- Couples a window drive's own rod to the next rod along the sash, which the fitter cuts to length and presses in from the open side of the groove.
- Depths are from the sash face, distances from the sash corner at mid-travel.
- Next rod: 8 x 2.5 mm, toothed on both edges at 1.5 mm pitch, under a plate whose inner face is 2 mm deep. It must fit at any tooth.
- Own rod: steel, 5.3 to 8.3 mm deep. It ends in a 9.4 mm wide tongue from 134 to 149 mm, with a notch 4 mm long and 1.5 mm deep in each side at 143.5 mm.
- Groove: 12 mm wide, floor at 12 mm. The teeth must not drop out of mesh.
- The head slides 19 mm each way; a fixed part ends at 113.5 mm.
- Force: 200 N, at worst 1,000 N, both ways.
- One million a year; deep relief cannot be coined into strip.

Fine teeth on upright cheeks suit zinc die casting, and casting straight round the plated tongue saves a joint. The zinc fills the two side notches. At 1,000 N their faces bear 1,000 / (2 x 1.5 x 3) = 111 MPa.

The jaw is 8.2 mm wide for the 8 mm rod, with seven teeth on each cheek. Each tooth carries 71 N at worst, about 50 MPa in shear at its root. The teeth end in points and the cheeks are chamfered, so the rod finds its way in.

The jaw's floor lies 4.5 mm deep, where the 2.5 mm rod just fits under its plate. A boss below reaches 10.8 mm. The head can sink only 1.2 mm before it lands on the groove floor, and 0.6 mm of mesh remains at the teeth's tips.

The body is 18.5 mm long and 11.8 mm wide. At full travel it stops 2 mm short of the fixed part. Teeth and stepped cheeks open along the die's pull, with 1 degree of draft on the sides.

The model, in CadQuery:

```python
"""Coupling head. Two ridged cheeks with sloping ends and a toothed jaw between them, cast round the rod's tongue."""

from math import radians, tan
import cadquery as cq

DRAFT = 1  # degrees, on the head's outer sides and the facets beside its tip; the jaw's walls are upright
SLIDE_PLAY = 0.1  # between the rod and the guide channel over it
PLATE_T = 2
CHANNEL_T = 1
FOLD_R = 0.6  # inside the folded edges of the guide channel, which lies between plate and rod
CHANNEL_H = 2 * (CHANNEL_T + FOLD_R)
ROD_END = 153  # with its head
ROD_T = 3
ROD_CORNER_R = 1.5
TONGUE_X = (134, 149)  # where the tongue in the head begins, and its end
TONGUE_W = 9.4
KEY = (4, 1.5)  # length and depth of the tongue's notches, which the head is cast into
ROD_TOP = PLATE_T + CHANNEL_H + SLIDE_PLAY
ROD_MIDDLE = ROD_TOP + ROD_T / 2
ROD_BOTTOM = ROD_TOP + ROD_T
HEAD_L = 18.5
HEAD_H = 3  # of the cheeks over the rod
HEAD_W = 11.8
NOSE = (2.5, 1)  # length and height of the chamfers under and beside the tip
RIDGE_Z = (0.9, 2.7)  # where the cheeks step in, over the rod's middle
RIDGE_H = 0.4  # height of each 45 degree step
RIDGE_IN = 0.4
JAW_W = 8.2  # for a toothed 8 x 2.5 mm drive rod
JAW_FLOOR = 0.8  # over the tongue
JAW_CHAMFER = 0.4
TEETH = 7
TOOTH_PITCH = 1.5
TOOTH_W = 1.1
TOOTH_H = 0.6
TOOTH_FLANK = 62  # degrees
TOOTH_LEAD = 0.9  # from this far under the cheeks' top it is pointed, to lead the drive rod in
PEG_FROM_TIP = 9.5
PEG_D = (9, 5)  # at its root and its end
PEG_H = 2.5
PEG_EDGE_R = 1.2
PEG_X = ROD_END - PEG_FROM_TIP


def make_tongue():
    """The notched end of the rod, which the head is cast round."""
    keys = (
        cq.Workplane("XY", origin=(PEG_X, 0, -ROD_BOTTOM))
        .pushPoints([(0, -TONGUE_W / 2), (0, TONGUE_W / 2)])
        .slot2D(KEY[0], 2 * KEY[1])
        .extrude(ROD_T)
    )
    return (
        cq.Workplane("XY", origin=(TONGUE_X[0], 0, -ROD_BOTTOM))
        .box(TONGUE_X[1] - TONGUE_X[0], TONGUE_W, ROD_T, centered=(False, True, False))
        .edges("|Z and >X")
        .fillet(ROD_CORNER_R)
        .cut(keys)
    )


def tooth():
    """It stands on the jaw's floor against a cheek, and ends in a point."""
    high = HEAD_H - JAW_FLOOR
    wall = JAW_W / 2
    sections = []
    for z, size in ((0, 1), (high - TOOTH_LEAD, 0.9), (high - JAW_CHAMFER, 0.2)):
        root, depth = size * TOOTH_W / 2, size * TOOTH_H
        crest = root - depth / tan(radians(TOOTH_FLANK))
        points = [(-root, wall, z), (-crest, wall - depth, z), (crest, wall - depth, z), (root, wall, z)]
        sections.append(cq.Wire.makePolygon([cq.Vector(*p) for p in points], close=True))
    return cq.Workplane(obj=cq.Solid.makeLoft(sections, True))


back, half, lean = ROD_END - HEAD_L, ROD_T / 2, tan(radians(DRAFT))
top, floor = half + HEAD_H, half + JAW_FLOOR
steps = [(0, 0), (RIDGE_Z[0], 0), (RIDGE_Z[0] + RIDGE_H, 1), (RIDGE_Z[1], 1), (RIDGE_Z[1] + RIDGE_H, 2), (top, 2)]
side = [(HEAD_W / 2 - n * RIDGE_IN - abs(z) * lean, z) for z, n in [(-half, 0), *steps]]
side += [(JAW_W / 2 + JAW_CHAMFER, top), (JAW_W / 2, top - JAW_CHAMFER), (JAW_W / 2, floor)]

head = (
    cq.Workplane("YZ", origin=(back, 0, -ROD_MIDDLE))
    .polyline(side + [(-y, z) for y, z in reversed(side)])
    .close()
    .extrude(HEAD_L)
)
profile = (
    cq.Workplane("XZ", origin=(0, 0, -ROD_MIDDLE))
    .polyline([
        (back, 0), (back + half, -half), (ROD_END - NOSE[0], -half), (ROD_END, NOSE[1] - half),
        (ROD_END, half), (ROD_END - HEAD_H, top), (back + top, top),
    ])
    .close()
    .extrude(HEAD_W, both=True)
)
head = head.intersect(profile)

# facets beside the tip
facet = (
    cq.Workplane("XY", origin=(0, 0, -ROD_MIDDLE))
    .polyline([
        (ROD_END - NOSE[0], HEAD_W / 2),
        (ROD_END + NOSE[0], HEAD_W / 2 - 2 * NOSE[1]),
        (ROD_END + NOSE[0], HEAD_W),
    ])
    .close()
    .extrude(top, both=True, taper=-DRAFT)
)
head = head.cut(facet).cut(facet.mirror("XZ"))

pair = tooth().mirror("XZ", union=True).val()
teeth = (
    cq.Workplane("XY", origin=(back + (HEAD_L + half) / 2, 0, floor - ROD_MIDDLE))
    .rarray(TOOTH_PITCH, 1, TEETH, 1)
    .eachpoint(lambda loc: pair.moved(loc), True)
)
head = head.union(teeth)

# peg: meets the groove's floor before the teeth can leave their mesh
peg = cq.Workplane(obj=cq.Solid.makeCone(
    PEG_D[0] / 2, PEG_D[1] / 2, PEG_H, cq.Vector(PEG_X, 0, -ROD_BOTTOM), cq.Vector(0, 0, -1)
))
head = head.union(peg.faces("<Z").edges().fillet(PEG_EDGE_R))

result = head.cut(make_tongue())
```
